This piston and its rod drive both fingers of an air gripper over a 3.55 mm stroke in a 20 mm bore. With its underside as datum, a 2.96 mm cross pin at 41.4 mm, with a 3.5 mm head and an E-ring 10.35 mm from it, carries two rollers, each 3.3 mm long, side by side; the finger arms on them reach 6.1 mm below the pin. A sleeve with an 11.05 mm bore slides on the rod, its lip seal always below 32 mm; it is put on over the rod's end, and its free lip measures 10.6 mm. The piston also carries a 20 × 14 × 2.24 packing, a split magnet ring 19.5 × 13 × 3 and, underneath, a 9.9 mm bumper with a 10.8 × 0.85 mm bead, 2.8 mm long and 0.8 mm proud. At 0.6 MPa the air pushes up with 188 N or down with 132 N. Make 20,000 a year.

Piston and rod are one turned piece in 6061-T6, so lands, grooves and rod share one axis. Hard anodising protects the sliding faces, and the rod is polished for its seal.

The fork's slot is 6.8 mm wide, 0.2 mm more than the two rollers. Its floor lies 7.4 mm below the pin, clear of the arms. The forked head is 10.4 mm across, so it passes inside the 10.6 mm lip untouched. Below the slot a 15° cone then opens the lip to the 10.95 mm rod.

Each cheek is 1.8 mm thick. With the 0.5 mm countersink taken off, 94 N on 1.3 × 2.96 mm presses with 24 MPa.

The packing sits in a 2.5 mm groove and the magnet in a 3.2 mm groove above it, within a 9 mm piston. The recess underneath is 10 mm wide and 2 mm deep, with an 11 mm groove at its floor that holds the bumper's bead.

The part in build123d (millimetres):

```python
"""Inner piston."""

from math import radians, tan
from build123d import *

DRILL_POINT = 140
EDGE = 0.3  # broken edges and the mouths of holes
BORE = 20
PISTON_GROOVE_D, PISTON_GROOVE_W = 14, 2.5  # double-acting packing 20 x 14 x 2.24
PISTON_D, PISTON_L = BORE - 0.1, 9
PISTON_SEAL_Z = 1.2
MAGNET_Z, MAGNET_GROOVE_W = 4.7, 3.2
MAGNET_ID = 13
ROD_BORE = 11.05
ROD_D = ROD_BORE - 0.1  # 11 f8 after anodising
PIN_HEIGHT, ROD_TOP = 41.4, 44.5
CLEVIS_D, CLEVIS_W, CHEEK_W = 10.4, 6.8, 7.5  # the forked head passes inside the rod seal's lip without touching it
CLEVIS_DEPTH, CLEVIS_LEAD, CHEEK_RUN_OUT_R = 10.5, 0.3, 2
RAMP_TOP, RAMP_ANGLE = ROD_TOP - CLEVIS_DEPTH - 0.5, 15  # below the slot, a cone opens the lip to the rod's size
RAMP_L = (ROD_D - CLEVIS_D) / 2 / tan(radians(RAMP_ANGLE))
BUMPER_SEAT_D, BUMPER_SEAT_DEPTH, BEAD_GROOVE_D, BEAD_GROOVE_W = 10, 2, 11, 1
PIN_BORE = 3
PIN_MOUTH = 0.5  # lead-in of the front (-Y) cheek's hole, in which the pin's head lies
ON_BASE = (Align.CENTER, Align.CENTER, Align.MIN)


def round_step(d, z, length, mode=Mode.ADD):
    """A diameter on the z axis, from z upward."""
    with Locations((0, 0, z)):
        Cylinder(d / 2, length, align=ON_BASE, mode=mode)


def ring_section(inner_d, outer_d, z, width):
    """The section of a groove or ring about the z axis."""
    with BuildSketch(Plane.XZ) as section:
        with Locations((inner_d / 2, z)):
            Rectangle((outer_d - inner_d) / 2, width, align=Align.MIN)
    return section.sketch


def rims(part, d, *heights):
    """The circular edges of diameter d at these heights."""
    return [e for e in part.edges().filter_by(GeomType.CIRCLE)
            if abs(2 * e.radius - d) < 1e-4 and any(abs(e.arc_center.Z - z) < 1e-4 for z in heights)]


def point_length(d):
    """How far a drill's point runs ahead of its full diameter."""
    return d / 2 / tan(radians(DRILL_POINT / 2))


def holes(mouths, inward, d, depth, mouth=0.0, pointed=False):
    """Holes from these points along inward, with a 90 degree mouth and a flat or pointed end."""
    entry = [(d / 2, mouth), (d / 2 + mouth, 0)] if mouth else [(d / 2, 0)]
    with BuildSketch(Plane.XZ) as section:
        Polygon((0, 0), *entry[::-1], (d / 2, depth), (0, depth + pointed * point_length(d)), align=None)
    cutter = revolve(section.sketch, Axis.Z, mode=Mode.PRIVATE)
    with Locations(*[Plane(at, z_dir=inward).location for at in mouths]):
        add(cutter, mode=Mode.SUBTRACT)


with BuildPart() as piston:
    round_step(PISTON_D, 0, PISTON_L)
    round_step(ROD_D, 0, RAMP_TOP - RAMP_L)
    with Locations((0, 0, RAMP_TOP - RAMP_L)):
        Cone(ROD_D / 2, CLEVIS_D / 2, RAMP_L, align=ON_BASE)
    round_step(CLEVIS_D, RAMP_TOP, ROD_TOP - RAMP_TOP)
    chamfer(rims(piston, PISTON_D, 0, PISTON_L) + rims(piston, CLEVIS_D, ROD_TOP), EDGE)
    fillet(rims(piston, ROD_D, PISTON_L), EDGE)
    revolve(ring_section(PISTON_GROOVE_D, BORE, PISTON_SEAL_Z, PISTON_GROOVE_W), Axis.Z, mode=Mode.SUBTRACT)
    revolve(ring_section(MAGNET_ID, BORE, MAGNET_Z, MAGNET_GROOVE_W), Axis.Z, mode=Mode.SUBTRACT)
    holes([(0, 0, 0)], (0, 0, 1), BUMPER_SEAT_D, BUMPER_SEAT_DEPTH, EDGE)
    round_step(BEAD_GROOVE_D, BUMPER_SEAT_DEPTH - BEAD_GROOVE_W, BEAD_GROOVE_W, Mode.SUBTRACT)
    # Clevis for the two arms, with a lead-in for the rollers and blunted cheeks
    half, floor = CLEVIS_W / 2, ROD_TOP - CLEVIS_DEPTH
    with BuildSketch(Plane.YZ):
        Polygon((0, floor), (half, floor), (half, ROD_TOP - CLEVIS_LEAD), (half + CLEVIS_LEAD, ROD_TOP), (0, ROD_TOP), align=None)
        mirror(about=Plane.YZ)
    extrude(amount=CLEVIS_D, both=True, mode=Mode.SUBTRACT)
    with BuildSketch(Plane.XZ):
        with Locations(*[(s * (CHEEK_W / 2 + CHEEK_RUN_OUT_R), ROD_TOP) for s in (-1, 1)]):
            SlotOverall(2 * CLEVIS_DEPTH, 2 * CHEEK_RUN_OUT_R, rotation=90)
    extrude(amount=CLEVIS_D, both=True, mode=Mode.SUBTRACT)
    for s, mouth in ((-1, PIN_MOUTH), (1, EDGE)):
        holes([(0, s * CLEVIS_D / 2, PIN_HEIGHT)], (0, -s, 0), PIN_BORE, CLEVIS_D / 2, mouth)

result = piston.part
```
